Green light from a 3 mm lamp must leave a toy robot's left eye through a window in its curved face, 1.6 mm thick but only 0.9 round the window, where a bezel is glued into a rebate in the front; from the middle of the ear axis, x runs to the robot's left and z up. The window widens toward the back by 0.028 mm a side for each millimetre and, 21.6 mm forward, lies 0.1 mm outside a smooth curve through (6.3, 14), (7.3, 16.1), (9.8, 16), (12.7, 14.2), (14.4, 11.3), (14.9, 6.3), (14.3, 0.9), (12.5, -2.4), (9.8, -3.8), (6.9, -3.3), (5.4, -1.8), (5.2, 0.7) and (5.8, 7.1), where the face stands 25.1 mm forward at the inner edge, 21.2 at the outer, 20.9 at the top and 24.1 at the bottom. A lamp cup ends 2.95 mm behind the face surface, the pupil belongs at (8.7, 3.9), a 90 N pull must not free the piece, and 200,000 are made yearly.

The eye gets knocked and must pass light, so the lens is moulded in green polycarbonate, tinted right through.

It goes in from behind. The body widens slightly toward the back, which serves as draft and lets it slide into the window. A flange reaching about 1.3 mm past the outline laps the back of the wall all round. It is cemented there with 0.03 mm for the glue, so an outward pull loads the flange as well as the joint.

The front follows the face 0.2 mm below its surface, which keeps scratches off it. The back lies 2.9 mm below the face, leaving 0.05 mm to the lamp cup; if the glue lets go, the cup still backs the lens. That makes the flange nearly 1.3 mm thick.

A raised ring of 1.95 mm radius marks the pupil. It stands 0.2 mm above the lens, about level with the face.

CAD program (CadQuery, mm):

```python
"""Left lens."""

import math
import cadquery as cq

HEAD_WALL = 1.6
HEAD_HALF_W, SIDE_LEAN, SIDE_R = 18.8, 5.5, 12
HEAD_REACH = {"top": (27, 1.9), "chin": (21.1, 2.5), "face": (25.4, 2.45), "back": (22, 2.9)}  # from the ear axis, and how full it runs to the sides
HEAD_FULL = {(-1, 1): 2.3, (-1, -1): 2.4, (1, 1): 2.15, (1, -1): 2.2}  # of each quarter of the profile: 2 is an ellipse
CROWN_Y, NOSE_Z, NAPE_Z = -6.2, -1.4, 3
LENS = [(6.3, 14.0), (7.3, 16.1), (9.8, 16.0), (12.7, 14.2), (14.4, 11.3), (14.9, 6.3), (14.3, 0.9), (12.5, -2.4), (9.8, -3.8), (6.9, -3.3), (5.4, -1.8), (5.2, 0.7), (5.8, 7.1)]
BEZEL_APEX = (6.5, 16, 6)
LENS_SUNK = 0.2
LENS_BACK = 2.9
LENS_FLANGE = 1.3
GLUE_GAP = 0.03
PUPIL, PUPIL_R, PUPIL_BEAD = (8.7, 3.9), 1.95, 0.4


def tan(degrees):
    return math.tan(math.radians(degrees))


def way(degrees):
    return math.cos(math.radians(degrees)), math.sin(math.radians(degrees))


def steps(first, last, count):
    return [first + (last - first) * k / (count - 1) for k in range(count)]


def full(degrees, fullness):
    """A point of the unit oval: fullness 2 is a circle, 4 nearly a square."""
    c, s = way(degrees)
    r = (abs(c) ** fullness + abs(s) ** fullness) ** (-1 / fullness)
    return r * c, r * s


def hoop(points):
    edge = cq.Edge.makeSpline([cq.Vector(p) for p in points], periodic=True, parameters=list(range(len(points) + 1)))
    return cq.Wire.assembleEdges([edge])


def smooth(points, grow=0.0, count=36):
    """Even points on the smooth closed outline through (u, v) points, moved outward by grow."""
    line = cq.Edge.makeSpline([cq.Vector(*p) for p in points], periodic=True)
    turn = math.copysign(1, sum(a[0] * b[1] - a[1] * b[0] for a, b in zip(points, points[1:] + points[:1])))
    spots = [line.positionAt(k / count) + line.tangentAt(k / count).cross(cq.Vector(0, 0, turn * grow)) for k in range(count)]
    return [(p.x, p.y) for p in spots]


def seat(surface, u, v, inside):
    """The plane that touches a surface at (u, v); its z axis points away from the inside."""
    point = surface(u, v)
    normal = (surface(u + 0.01, v) - surface(u - 0.01, v)).cross(surface(u, v + 0.01) - surface(u, v - 0.01)).normalized()
    return cq.Plane(point, normal=normal * math.copysign(1, normal.dot(point - cq.Vector(inside))))


def head_profile(share, proud):
    """How far the head reaches at this share of its half width, and how much of its middle's shape is left there."""
    reach = {k: SIDE_R + (r + proud - SIDE_R) * (1 - abs(share) ** n) ** (1 / n) for k, (r, n) in HEAD_REACH.items()}
    return reach, math.sqrt(1 - share ** 2), CROWN_Y * (1 - share ** 8)


def head_point(share, degrees, proud=0.0):
    """The point of the skin at a share of the half width, so many degrees up from the back."""
    reach, middle, crown = head_profile(share, proud)
    back, up = (1 if v >= 0 else -1 for v in way(degrees))
    c, s = full(degrees, 2 + (HEAD_FULL[back, up] - 2) * middle)
    y0, z0 = crown * (up > 0), (NAPE_Z if back > 0 else NOSE_Z) * middle
    y = y0 + ((reach["back"] if back > 0 else -reach["face"]) - y0) * abs(c)
    z = z0 + ((reach["top"] if up > 0 else -reach["chin"]) - z0) * abs(s)
    return cq.Vector(share * (HEAD_HALF_W + proud + z * tan(SIDE_LEAN)), y, z)


def face_point(x, z, proud=0.0):
    """The point of the face that lies before (x, z)."""
    reach, middle, crown = head_profile(x / (HEAD_HALF_W + proud + z * tan(SIDE_LEAN)), proud)
    z0 = NOSE_Z * middle
    up = 1 if z > z0 else -1
    n, y0 = 2 + (HEAD_FULL[-1, up] - 2) * middle, crown * (up > 0)
    rise = (z - z0) / ((reach["top"] if up > 0 else -reach["chin"]) - z0)
    return cq.Vector(x, y0 - (reach["face"] + y0) * (1 - rise ** n) ** (1 / n), z)


def head_skin(proud=0.0):
    """The head as one solid, grown or shrunk by proud. Its ends, which the ears replace, stand out a little."""
    shares = [way(t)[1] for t in steps(-90, 90, 25)]
    return cq.Solid.makeLoft([hoop([head_point(u, t, proud) + cq.Vector(0.4 * int(u * 1.001), 0, 0) for t in range(-50, 310, 10)]) for u in shares])


def eye_cone(outline, proud=0.0):
    """The cone from deep in the head through an outline on the face."""
    apex, rim = cq.Vector(BEZEL_APEX), [face_point(x, z, proud) for x, z in outline]
    return cq.Solid.makeLoft([hoop([apex + (p - apex) * ((y - apex.y) / (p.y - apex.y)) for p in rim]) for y in (-29, -8)], True)


def flange_outline():
    return smooth(LENS, LENS_FLANGE)


def lens_prism(y=(-28, -12), widen=0.45):
    """The outline of the left lens, drawn along y and widening toward the second y."""
    return cq.Solid.makeLoft([hoop([(x, at, z) for x, z in smooth(LENS, more)]) for at, more in zip(y, (-widen * 0.4, widen * 0.6))], True)


def make_left_lens():
    pupil = seat(lambda x, z: face_point(x, z, -LENS_SUNK), *PUPIL, (0, 0, 0))
    flange = cq.Workplane(obj=eye_cone(flange_outline(), -HEAD_WALL)).intersect(cq.Workplane(obj=head_skin(-HEAD_WALL - GLUE_GAP)))
    bead = cq.Solid.makeTorus(PUPIL_R, PUPIL_BEAD, pupil.toWorldCoords((0, 0, -0.2)), pupil.zDir)
    return (
        cq.Workplane(obj=lens_prism())
        .intersect(cq.Workplane(obj=head_skin(-LENS_SUNK)))
        .union(flange)
        .cut(cq.Workplane(obj=head_skin(-LENS_BACK)))
        .union(cq.Workplane(obj=bead))
    )


result = make_left_lens()
```
